In each of a floor robot's two wheel drives, the last gear turns a 6 mm steel axle that is knurled where the gear sits. It meshes at 22.4 mm centres with a pinion of 12 teeth, module 0.8, 20 degrees and profile shift +0.3, and has 6.4 mm of room along the axle between the faces of two bronze bushes, all of it covered by the pinion. It turns at 80 rpm with 0.2 N m, and must bear 0.73 N m when a wheel jams; the case is greased and closed, and 200,000 gears are needed a year.

The centre distance gives 44 teeth: 0.8 x (12 + 44) / 2 = 22.4 mm. Their shift of -0.3 matches the pinion's. A width of 6 mm leaves 0.2 mm beside each bush.

A jam puts 0.73 / 0.0176 = 41 N on the teeth, or about 25 MPa at their roots. Moulded acetal bears that and runs well against another plastic gear.

A solid disc this thick would sink and warp as it cools. Both faces are therefore cored to a 1.8 mm web between an 11 mm hub and a rim 1.5 mm deep under the teeth. The gate sits on a small pad in the web, 0.5 mm below the face, so its stub stays within the gear's width. The bore is 5.92 mm with a lead-in at one end, and the axle's knurl bites into it to carry the torque.

The model, in CadQuery:

```python
"""Axle gear."""

import math
import cadquery as cq

VESTIGE = 0.5  # room for what a gate leaves
LEAD_IN = 0.3


def polar(r, degrees):
    return (r * math.cos(math.radians(degrees)), r * math.sin(math.radians(degrees)))


AXLE_WHEEL = (0.8, 44, -0.3)
BACKLASH = 0.1
PRESS = 0.04
UPPER_Z = 9
AXLE_GEAR_Z = 2.5
AXLE_D = 6


def teeth(module, count, shift):
    """Involute teeth of 20 degrees, with a gap on the X axis."""
    pressure, pitch = math.radians(20), module * count / 2
    base, tip, root = pitch * math.cos(pressure), pitch + module * (1 + shift), pitch - module * (1.25 - shift)
    involute = lambda a: math.tan(a) - a
    thickness = module * (math.pi / 2 + 2 * shift * math.tan(pressure)) - BACKLASH / 2
    half = lambda r: math.degrees(thickness / 2 / pitch + involute(pressure) - involute(math.acos(min(base / r, 1))))
    step, middle = 360 / count, (base + tip) / 2

    outline = cq.Workplane("XY").moveTo(*polar(base, step / 2 - half(base)))
    for k in range(count):
        a = (k + 0.5) * step
        outline = (
            outline
            .threePointArc(polar(middle, a - half(middle)), polar(tip, a - half(tip)))
            .lineTo(*polar(tip, a + half(tip)))
            .threePointArc(polar(middle, a + half(middle)), polar(base, a + half(base)))
            .lineTo(*polar(root, a + half(root)))
            .lineTo(*polar(root, a + step - half(root)))
            .lineTo(*polar(base, a + step - half(base)))
        )
    return outline.close()


def webbed(gear, width, hub):
    """A wheel from z = 0, cored on both faces between its hub and its rim."""
    rim = gear[0] * (gear[1] - 3.1) - 3
    core = cq.Workplane("XY").circle(rim / 2).circle(hub / 2).extrude(width / 2 - 0.9)
    return teeth(*gear).extrude(width).cut(core).cut(core.translate((0, 0, width / 2 + 0.9)))


AXLE_GEAR_GATE = (8, 0)
GATE_PAD = 2.4

width = UPPER_Z - 0.5 - AXLE_GEAR_Z
gate_pad = (
    cq.Workplane("YX", origin=(*AXLE_GEAR_GATE, 2.5))
    .circle(GATE_PAD / 2)
    .extrude(2.5 - VESTIGE, taper=3)
)
lead = AXLE_D / 2 + LEAD_IN

result = (
    webbed(AXLE_WHEEL, width, AXLE_D + 5)
    .union(gate_pad)
    .cut(cq.Workplane("XY").circle(AXLE_D / 2 - PRESS).extrude(width))
    .edges(cq.selectors.BoxSelector((-lead, -lead, width - 0.1), (lead, lead, width + 0.1), boundingbox=True))
    .chamfer(LEAD_IN)
)
```
